A right-angle gear is needed that slows a toy robot's upright shaft four to one and turns its arm crank at 60 rpm, with up to 68 mN·m on the crank at stall. The upright pinion has 10 teeth of module 0.5, shifted outward so that its pitch plane lies 2.65 mm from its axis, and spans 8.6 to 12.6 mm below the crank's axis, which it crosses at 90 degrees; the crank is a 2 mm steel shaft, knurled from the pinion's axis to 4.4 mm on the gear's side, between two bearing cheeks whose inner faces are 4.9 mm from the pinion's axis. It runs in grease, and 200,000 are made a year.

Four to one on a 10-tooth pinion means 40 teeth. They stand on the face of a disc, from 9.8 to 11.1 mm radius, inside the pinion's length. A bevel pair would also turn the corner, but its pinion would have to be set lengthwise too; this one may float.

The mesh pushes the gear away from the pinion. Its 4.8 mm hub therefore runs from cheek to cheek, 9.7 mm long, and the rear end bears on the cheek and sets the mesh without a shim.

At stall one tooth takes 68 / 9.8 = 6.9 N. On its narrowest root, 1.02 mm thick and 1.3 mm wide, with the load 1.1 mm up, that is about 34 MPa, which acetal carries. Acetal also moulds the small teeth cleanly, and in grease it runs well enough on the bearing at this low speed.

Only 4.6 mm of the bore is tight, over the knurl. The rest is 0.2 mm wider, so the shaft presses in easily.

The part in FreeCAD (millimetres):

```python
"""Crank crown. z runs along the crank's axis: z = 0 is the pitch plane, and the pinion's axis crosses at z = 2.65."""

import math
import FreeCAD as App
import Part
from FreeCAD import Vector

DRAFT = 1.0
RIB_DRAFT = 0.6
MODULE = 0.5
SHIFT = 0.3
LAY_TEETH = 10
CRANK_TEETH = 40
PRESS_BORE = 1.95
CROWN_BACK, CROWN_GRIP = -1.8, 4.6  # the back of a crown gear from its pitch plane, and how much of its bore is tight
CRANK_CROWN_X = MODULE * (LAY_TEETH / 2 + SHIFT)
CHEEK_X = 4.8


def post(start, way, length, d, draft):
    """A round post of diameter d at its start, which narrows by the draft."""
    end = d / 2 - length * math.tan(math.radians(draft))
    return Part.makeCone(d / 2, end, length, start, way)


def bore(z, d, length, lead=0.3):
    """A hole with a lead-in at each end."""
    r = d / 2
    low = Part.makeCone(r + lead, r, lead, Vector(0, 0, z))
    middle = Part.makeCylinder(r, length - 2 * lead, Vector(0, 0, z + lead))
    high = Part.makeCone(r, r + lead, lead, Vector(0, 0, z + length - lead))
    return low.multiFuse([middle, high]).removeSplitter()


teeth = CRANK_TEETH
inner = (9.8, 1.02, 0.42)
outer = (11.1, 1.52, 0.2)
tip = 0.5
hub = (CRANK_CROWN_X - CHEEK_X - 0.1, CRANK_CROWN_X + CHEEK_X)

root, back = -0.6, CROWN_BACK
up, down = Vector(0, 0, 1), Vector(0, 0, -1)


def section(r, low, high):
    points = [Vector(r, -low / 2, root), Vector(r, low / 2, root), Vector(r, high / 2, tip), Vector(r, -high / 2, tip)]
    return Part.makePolygon(points + points[:1])


part = Part.makeCylinder(outer[0] + 0.15, root - back, Vector(0, 0, back))
part = part.multiFuse([
    post(Vector(0, 0, root), up, hub[1] - root, 4.8, DRAFT),
    post(Vector(0, 0, back), down, back - hub[0], 4.8, DRAFT),
]).removeSplitter()

tooth = Part.makeLoft([section(*inner), section(*outer)], True, True)
part = part.multiFuse([tooth.rotated(Vector(0, 0, 0), up, i * 360 / teeth) for i in range(teeth)]).removeSplitter()

part = part.cut(bore(back, PRESS_BORE, CROWN_GRIP, 0.1))
for z, way in ((back, down), (back + CROWN_GRIP, up)):
    part = part.cut(post(Vector(0, 0, z), way, 10, PRESS_BORE + 0.2, -RIB_DRAFT))

result = part.removeSplitter()
Part.show(result)
```
